The legs of our spraying multirotor hang from a horizontal 16 mm tube under the hub plate. I need the upper half of the clamp that joins tube and plate; a lower half already exists, 34 long across the tube and 12 wide, with 4.5 mm holes 12 either side of the tube's axis. The plate has the same holes.

The catch is what hangs between. Bolts from the hub end 5 mm below the plate's underside, some of them right over the tube, and must stay clear of it.

A hard landing pushes up with at most 188 N at each clamp. In flight the tank and gear pull down with about 35 N. The tube must not be drilled here, or turn or slide. Wet, dirty surroundings. 800 a year.

Height settles this part. A 16 mm high block, starting 0.5 above the tube's axis, puts the plate 8.5 mm above the tube. The hub's bolts reach 5 mm down, so 3.5 mm of air remains.

It is a piece of 6061-T6 flat bar, 34 x 12 to match the lower half, with a half-round seat of 16 mm diameter and two 4.5 mm holes, 24 apart. Milling the seat gives it the tube's own radius, so it grips over a broad face and doesn't dent a thin wall. The 0.5 mm held back at the split leaves a gap to the lower half, and the bolts' pull goes into the tube.

Landing load is no trouble: 188 N over the seat's 12 x 16 is 1 MPa. Black anodising is enough against the spray.

CAD program (build123d, mm):

```python
"""Leg clamp."""

from build123d import *

M4_CLEAR = 4.5
LEG_D = 16
HALF_L = 34
HALF_W = 12
HALF_SPLIT = 0.5
HALF_BOLT = 12
LEG_HALF_H = 16
ON_FLOOR = (Align.CENTER, Align.CENTER, Align.MIN)
bore = LEG_D
height = LEG_HALF_H

with BuildPart() as half:
    with Locations((0, 0, HALF_SPLIT)):
        Box(HALF_W, HALF_L, height, align=ON_FLOOR)
    Cylinder(bore / 2, HALF_W, rotation=(0, 90, 0), mode=Mode.SUBTRACT)
    with GridLocations(0, 2 * HALF_BOLT, 1, 2):
        Hole(M4_CLEAR / 2)

result = half.part
```
